- Job: hold the skins of a drone's tapered rear wing to shape at station 550 to 552, and pass their load to the spar. The next ribs are 160 mm inboard and 164 mm outboard.
- Aerofoil here: chord 165.7 mm, 14.2 mm above and 8.9 mm below the chord line, which lies 2.3 mm under the spar's axis. The skins' inner faces are 0.5 mm inside it.
- Spar: a 15 mm round tube, 47% of the chord from the nose.
- A nose strip is notched for the rib from 4 mm behind the leading edge. A tail strip reaches 15 mm ahead of the trailing edge.
- Three 2.2 mm wires, stacked upright, pass 20 mm ahead of the spar's axis and 0.5 mm below it.
- Air load in a 3.8 g gust: about 700 Pa over the wing.
- The wing is closed for good; damp and −10 to 45 °C reach the inside. 240 are needed a year.

The rib answers for about 162 mm of span: 700 Pa × 0.162 × 0.166 m = 19 N. Spread round the spar's 15 mm bore on a 2 mm edge, that is 0.2 MPa in the glue. So 2 mm birch plywood is enough; it is laser-cut to the profile and varnished against damp.

The outline lies 0.56 mm inside the aerofoil, which leaves room for skin and glue. It starts 4 mm behind the leading edge, to enter the nose strip's notch, and stops 16.7 mm ahead of the trailing edge, 1.7 mm clear of the tail strip. The spar's hole is 15.3 mm and leaves about 3 mm of wood above and below.

A 9 mm hole passes the wires, whose stack is 6.7 mm high. Behind the spar a slot of 24.8 × 9.2 mm takes out weight where the rib is lightly loaded.

The part in FreeCAD (millimetres):

```python
"""Rear outer rib, laid flat on z = 0 about the spar's axis: x aft, y up."""

import math
import FreeCAD as App
import Part
from FreeCAD import Vector

UPPER, LOWER = 1, -1
BOND = 0.15  # glue line
PLAY = 2 * BOND  # in laser-cut and sintered holes and slots
PLY = 3
ROOT, NACELLE_AT = 54, 751  # along the spar
ROOT_FOIL = (280, 21, 13)
END_FOIL = (128, 12, 7.5)
FOIL = [(0, 0), (0.01, 0.25), (0.04, 0.48), (0.1, 0.7), (0.2, 0.89), (0.3, 0.98), (0.4, 1),
        (0.5, 0.97), (0.6, 0.87), (0.7, 0.72), (0.8, 0.52), (0.9, 0.28), (1, 0)]  # shares of chord and height
AXIS_AT, SPAR_RISE = 0.47, 2.3  # the spar's place on the chord, and above it
SKIN = (0.5, 0.4)
SKIN_GAP = 0.09
SPAR_D = 15
RIBS = (56, 73, 230, 390, 550, 714)  # inboard faces
RIB_PLY = (PLY, PLY, 2, 2, 2, 2)
RIB_NOSE = 4
WIRE_WAY = (-20, -0.5)
COVER_END = 34
SPLIT_GAP = 1

WING_END = NACELLE_AT - COVER_END - SPLIT_GAP
LINING = max(SKIN) + BOND - SKIN_GAP


def spline(points, ends, steps):
    """The cubic spline through these points at these parameters, with these derivatives at its ends."""
    gaps = [b - a for a, b in zip(steps, steps[1:])]
    legs = [(b - a) / h for a, b, h in zip(points, points[1:], gaps)]
    slopes = [ends[0], *legs[1:], ends[1]]
    inner = range(1, len(points) - 1)
    for _ in range(60):  # each round at least halves the error
        for i in inner:
            a, b = gaps[i - 1], gaps[i]
            slopes[i] = ((legs[i - 1] * 3 - slopes[i - 1]) * b + (legs[i] * 3 - slopes[i + 1]) * a) / (2 * (a + b))

    poles = [points[0], points[0] + slopes[0] * (gaps[0] / 3)]
    for i in inner:
        a, b = gaps[i - 1], gaps[i]
        poles.append(points[i] + (slopes[i] * (a + b) + (slopes[i + 1] - legs[i] * 3) * a) / 3)
    poles += [points[-1] - slopes[-1] * (gaps[-1] / 3), points[-1]]

    curve = Part.BSplineCurve()
    curve.buildFromPolesMultsKnots(poles, [4] + [1] * len(inner) + [4], steps, False, 3)
    return curve


def foil_curve(chord, height, way, inset):
    """One face of the aerofoil, from the nose aft, cut short of the trailing edge; inset moves it square to itself."""
    spots = [Vector((u - AXIS_AT) * chord, way * f * height, 0) for u, f in FOIL]
    legs = [(b - a).normalize() for a, b in zip(spots, spots[1:])]
    ways = [Vector(0, way, 0)] + [(a + b).normalize() for a, b in zip(legs, legs[1:])]
    points = [p + Vector(t.y, -t.x, 0) * (way * inset) + Vector(0, -SPAR_RISE, 0) for p, t in zip(spots, ways)]
    steps = [math.sqrt(u) for u, _ in FOIL[:-1]]
    ends = [Vector(0, (points[1].y + SPAR_RISE) / steps[1], 0),
            (points[-1] - points[-2]) / (steps[-1] - steps[-2])]
    return spline(points, ends, steps)


def wing_row(s):
    """Chord and heights of the wing at station s."""
    t = (s - ROOT) / (WING_END - ROOT)
    return [a + (b - a) * t for a, b in zip(ROOT_FOIL, END_FOIL)]


def slot(x, y, length, height, depth):
    """A round-ended slot along x, centred on (x, y)."""
    r = height / 2
    half = length / 2 - r
    a, b = Vector(x - half, y - r, 0), Vector(x + half, y - r, 0)
    c, d = Vector(x + half, y + r, 0), Vector(x - half, y + r, 0)
    edges = [
        Part.LineSegment(a, b).toShape(),
        Part.Arc(b, Vector(x + half + r, y, 0), c).toShape(),
        Part.LineSegment(c, d).toShape(),
        Part.Arc(d, Vector(x - half - r, y, 0), a).toShape(),
    ]
    return Part.Face(Part.Wire(edges)).extrude(Vector(0, 0, depth))


k = 4
ply = RIB_PLY[k]
chord, above, below = wing_row(RIBS[k] + ply)

top = foil_curve(chord, above, UPPER, LINING)
bottom = foil_curve(chord, below, LOWER, LINING)
tail = Part.LineSegment(bottom.EndPoint, top.EndPoint)
outline = Part.Wire([bottom.toShape(), tail.toShape(), top.toShape()])
rib = Part.Face(outline).extrude(Vector(0, 0, ply))

# cut off behind the leading edge
nose = Part.makeBox(RIB_NOSE, above + below, ply, Vector(-AXIS_AT * chord, -below - SPAR_RISE, 0))
rib = rib.cut(nose)

rib = rib.cut(Part.makeCylinder((SPAR_D + PLAY) / 2, ply))
rib = rib.cut(Part.makeCylinder(4.5, ply, Vector(*WIRE_WAY, 0)))
rib = rib.cut(slot(0.17 * chord, 0.4 * (above - below) - SPAR_RISE, 0.15 * chord, 0.4 * (above + below), ply))

result = rib
Part.show(result)
```
